A hand lever spreads the legs of a mobile medical stand and must stay put at 0, 17.5 or 35 degrees from upright, to the left as seen from the front. Design the fixed part that it turns on and locks into. All sizes count from the lever's axis: an 18 mm pivot stands there, and the lever is a flat bar 35 mm wide that carries a spring plunger at 72 mm radius, whose 8 mm pin drops in 7.5 mm deep. The stand's front face offers M6 threads at 72 mm to either side, 29.4 mm above the axis and 21.6 mm below it. Round the axis the face has a 38 mm opening, which takes the pivot's 24 mm head and its weld. A hand pulls with up to 100 N, 680 mm from the axis. The lever needs end stops just past its last positions, so that the pin drops in first. Hands come near the edges. Volume: 800 a year.

The lever sweeps an arc, so the part is a half-round plate of 88 mm radius, with a straight foot that reaches the lower screws. I laser-cut it from 10 mm S235 and tumble it, because hands pass its edge.

The hand's 68 N m becomes 940 N at the plunger's radius. The 8 mm pin bears on about 6 mm of the plate's thickness, which gives 20 MPa. The three index holes are reamed to 8.2 mm, which lets the pin drop in easily with little rattle.

Two reamed 6 mm holes at 52 mm radius take stop pins. They are placed so that the bar's edge meets them 1.5 degrees beyond each end position.

The centre hole is reamed to 18 mm and locates the pivot, which is welded in. The four M6 screws are countersunk, so that no heads stand out where hands pass. The plate is zinc-plated, since a moving pin would scrape paint off.

The part in build123d (millimetres):

```python
"""Index plate. It lies on its back, with the lever's axis along z: seen from the stand's front, x points right, y up and z toward the viewer."""

import math
from build123d import *

RIGHT = (1, 0, 0)
BACK = (0, 1, 0)
UP = (0, 0, 1)
DOWN = (0, 0, -1)
SIDES = (-1, 1)
CLEAR = {3: 3.4, 4: 4.5, 5: 5.5, 6: 6.6, 8: 9, 10: 11}  # ISO 273, medium
LARGE_PEG = (16, 1.5, 26, 8, 8, 19, 8, 31, 29)
INDEX_HOLE = LARGE_PEG[3] + 0.2
LEAD_IN = 0.5  # chamfer of shaft ends, bores and seats


def polar(r, angle, about=(0, 0)):
    return about[0] + r * math.cos(math.radians(angle)), about[1] + r * math.sin(math.radians(angle))


def drilled(d, at, along, depth, blind=False, mouth=0):
    """A drilled hole, through `depth` of metal unless it is blind; mouth is the diameter of its countersink."""
    return dict(d=d, at=at, along=along, depth=depth, blind=blind, mouth=mouth)


def reamed(d, at, along, depth, blind=False):
    return dict(drilled(d, at, along, depth, blind, d + 2 * LEAD_IN), ream=True)


def sunk(d, at, along, depth):
    """Clearance hole and countersink for an ISO 10642 screw."""
    return drilled(CLEAR[d], at, along, depth, mouth=2.24 * d)


BEAM_HEIGHT = 60
BEAM_Z = 116
TOP_T = 10
BEAM_TOP = BEAM_Z + BEAM_HEIGHT / 2
DECK = BEAM_TOP + TOP_T  # height of the stand's deck above the floor
INDEX_SCREW_X, INDEX_SCREWS_Z = 72, (DECK - TOP_T / 2, 100)
LEVER_Z = 121.6
LEVER_SWING = 35
INDEX_T, INDEX_R, INDEX_LOW, INDEX_HOLES_R, LEVER_STOPS_R = 10, 88, 31, 72, 52
LEVER_W = 35
LEVER_OVER = 1.5  # degrees from the last index holes to the stops, so that the plunger drops in first
LEVER_RANGE = [-LEVER_OVER, LEVER_SWING + LEVER_OVER]
LEVER_STOP = math.degrees(math.asin((LEVER_W / 2 + 3) / LEVER_STOPS_R))
LEVER_STOPS = [polar(LEVER_STOPS_R, 90 + end + s * LEVER_STOP) for s, end in zip(SIDES, LEVER_RANGE)]
LEVER_PIVOT_D = 18
INDEX_PLATE_HOLES = [
    reamed(LEVER_PIVOT_D, (0, 0, INDEX_T), DOWN, INDEX_T),
    *[reamed(INDEX_HOLE, (*polar(INDEX_HOLES_R, 90 + k * LEVER_SWING / 2), INDEX_T), DOWN, INDEX_T) for k in range(3)],
    *[reamed(6, (x, y, INDEX_T), DOWN, INDEX_T) for x, y in LEVER_STOPS],
    *[sunk(6, (s * INDEX_SCREW_X, z - LEVER_Z, INDEX_T), DOWN, INDEX_T) for z in INDEX_SCREWS_Z for s in SIDES]]


def at(x, y, z, way=UP, x_way=None):
    """A place whose z axis points along `way`."""
    return Plane((x, y, z), x_dir=x_way or (RIGHT if abs(way[0]) < 0.9 else BACK), z_dir=way).location


def spun(points):
    """The solid that a closed outline of (radius, z) sweeps about z."""
    return Solid.revolve(Face(Wire.make_polygon([(r, 0, z) for r, z in points])), 360, Axis.Z)


def drill(holes):
    """Cuts a table of holes into the piece that is being built."""
    for h in holes:
        r, depth, mouth = h["d"] / 2, h["depth"], max(h["mouth"], h["d"]) / 2
        wide, floor = h.get("seat", (h["d"], 0))
        points = [(0, -1), (mouth, -1)] + ([(mouth, 0), (wide / 2, mouth - wide / 2)] if mouth > r else []) + ([(wide / 2, floor), (r, floor)] if floor else [])
        if h["blind"] and "pitch" in h:  # the tap drill goes three pitches further
            core = r - h["pitch"] / 2
            points += [(r, depth), (core, depth), (core, depth + 3 * h["pitch"]), (0, depth + 3 * h["pitch"] + 0.6 * core)]
        elif h["blind"] and "ream" in h:  # the drill goes 0.5 further than the reamer
            points += [(r, depth), (r - 0.1, depth), (r - 0.1, depth + 0.5), (0, depth + 0.5 + 0.6 * (r - 0.1))]
        elif h["blind"]:
            points += [(r, depth), (0, depth + 0.6 * r)]
        else:
            points += [(r, depth + 1), (0, depth + 1)]
        add(at(*h["at"], h["along"]) * spun(points), mode=Mode.SUBTRACT)


with BuildPart() as plate:
    with BuildSketch() as outline:
        with BuildLine():
            Polyline((-INDEX_R, 0), (-INDEX_R, -INDEX_LOW), (INDEX_R, -INDEX_LOW), (INDEX_R, 0))
            ThreePointArc((INDEX_R, 0), (0, INDEX_R), (-INDEX_R, 0))
        make_face()
        fillet(outline.vertices().group_by(Axis.Y)[0], 4)
    extrude(amount=INDEX_T)
    drill(INDEX_PLATE_HOLES)

result = plate.part
```
